A mower's wheel motor ends in a turning face 108 mm outboard of the track's centre plane, but its toothed ring must run on that plane, so this part reaches back over the motor to carry it; 600 are needed a year. The motor face is 164 mm across, with a 60 mm pilot that stands out 8 mm and five M14 threads on a 140 mm circle, and the fixed housing behind it is no wider than 160 mm at the centre plane; the ring is 20 mm thick, centred on the plane, with a 192.3 mm bore and seven 11 mm holes on a 216 mm circle for M10 screws from inboard. Torque peaks at 1,800 N m, with an 11.2 kN track pull on the centre plane, and the track's guide horns pass at 125 mm radius, 16 to 34 mm from that plane, in mud and grit.

The shape that joins these two faces is a bell: a plate on the motor, a skirt over it, and a flange for the ring. Turned from solid it would be mostly chips, so I sand cast it in ductile iron and machine only the seats and holes.

The skirt is about 11 mm thick. The track pull bends it with 11.2 kN × 108 mm = 1.2 kN m, only 4 MPa, so casting sets the wall and not strength. Inside and outside taper by about a degree, to leave the mould.

The flange is 238 mm across, which keeps 6 mm from the guide horns. It is 18 mm thick, enough thread for M10 screws. A 191.94 mm spigot enters the ring by 8 mm and centres it.

The end plate is 15 mm thick with a 60 mm bore. Five M14 bolts at 75 kN and 0.15 friction hold 3.9 kN m, twice the peak.

CAD program (FreeCAD, mm):

```python
"""Sprocket hub."""

import math
import FreeCAD as App
import Part
from FreeCAD import Vector

CLEAR = {3: 3.4, 4: 4.5, 5: 5.5, 6: 6.6, 8: 9, 10: 11, 12: 13.5, 14: 15.5, 16: 17.5}
SPROCKET_T = 20
HUB_FACE, HUB_PLATE, HUB_PCD, HUB_BOLTS, HUB_PILOT = 108, 15, 140, 5, 60  # wheel face 5 x M14 on 140
HUB_SPIGOT, HUB_FLANGE_D, HUB_FLANGE_T, SPROCKET_PCD, SPROCKET_BOLTS = 192, 238, 18, 216, 7


def polar(r, angle):
    return r * math.cos(math.radians(angle)), r * math.sin(math.radians(angle))


def ring_of(diameter, count, start=0):
    return [polar(diameter / 2, start + 360 * k / count) for k in range(count)]


def outline(corners):
    """A flat face through corners (radius, z), or (radius, z, rounding) where rounded."""
    points, runs = [Vector(c[0], 0, c[1]) for c in corners], []
    for k, (p, c) in enumerate(zip(points, corners)):
        if len(c) < 3:
            runs.append([p])
            continue
        a = (points[k - 1] - p).normalize()
        b = (points[(k + 1) % len(points)] - p).normalize()
        half = a.getAngle(b) / 2
        reach = c[2] / math.tan(half)
        middle = (a + b).normalize() * (c[2] / math.sin(half) - c[2])
        runs.append([p + a * reach, p + middle, p + b * reach])
    edges = []
    for run, following in zip(runs, runs[1:] + runs[:1]):
        if len(run) == 3:
            edges.append(Part.Arc(*run).toShape())
        edges.append(Part.LineSegment(run[-1], following[0]).toShape())
    return Part.Face(Part.Wire(edges))


def holes(z, spots, d, reach):
    """Holes square to the plane at height z, reach deep to each side of it."""
    return [Part.makeCylinder(d / 2, 2 * reach, Vector(x, y, z - reach)) for x, y in spots]


def turned(profile):
    """Revolves a profile of (radius, z) about the z axis."""
    return outline(profile).revolve(Vector(0, 0, 0), Vector(0, 0, 1), 360)


HUB_SEAT, HUB_TOP = SPROCKET_T / 2, HUB_FACE + HUB_PLATE
HUB_OUTSIDE = [(HUB_FLANGE_D / 2, HUB_SEAT), (HUB_FLANGE_D / 2, HUB_SEAT + HUB_FLANGE_T), (101, HUB_SEAT + HUB_FLANGE_T, 5), (99, HUB_TOP - 4), (95, HUB_TOP)]
HUB_INSIDE = [(84, HUB_FACE), (84, HUB_FACE - 2.5), (88, HUB_FACE - 2.5, 3), (90, HUB_SEAT - 8)]


def make_sprocket_hub():
    seat, top, skirt, spigot, pilot = HUB_SEAT, HUB_TOP, HUB_INSIDE[-1][1], HUB_SPIGOT / 2 - 0.03, HUB_PILOT / 2
    p = turned([(spigot - 1, skirt), (spigot, skirt + 1), (spigot, seat), *HUB_OUTSIDE, (pilot + 3, top), (pilot, top - 3), (pilot, HUB_FACE + 1), (pilot + 1, HUB_FACE), *HUB_INSIDE])
    p = p.cut(holes(top, ring_of(HUB_PCD, HUB_BOLTS, 180), CLEAR[14], 20))
    p = p.cut(holes(seat, ring_of(SPROCKET_PCD, SPROCKET_BOLTS), 10, 25))
    return p


result = make_sprocket_hub()
Part.show(result)
```
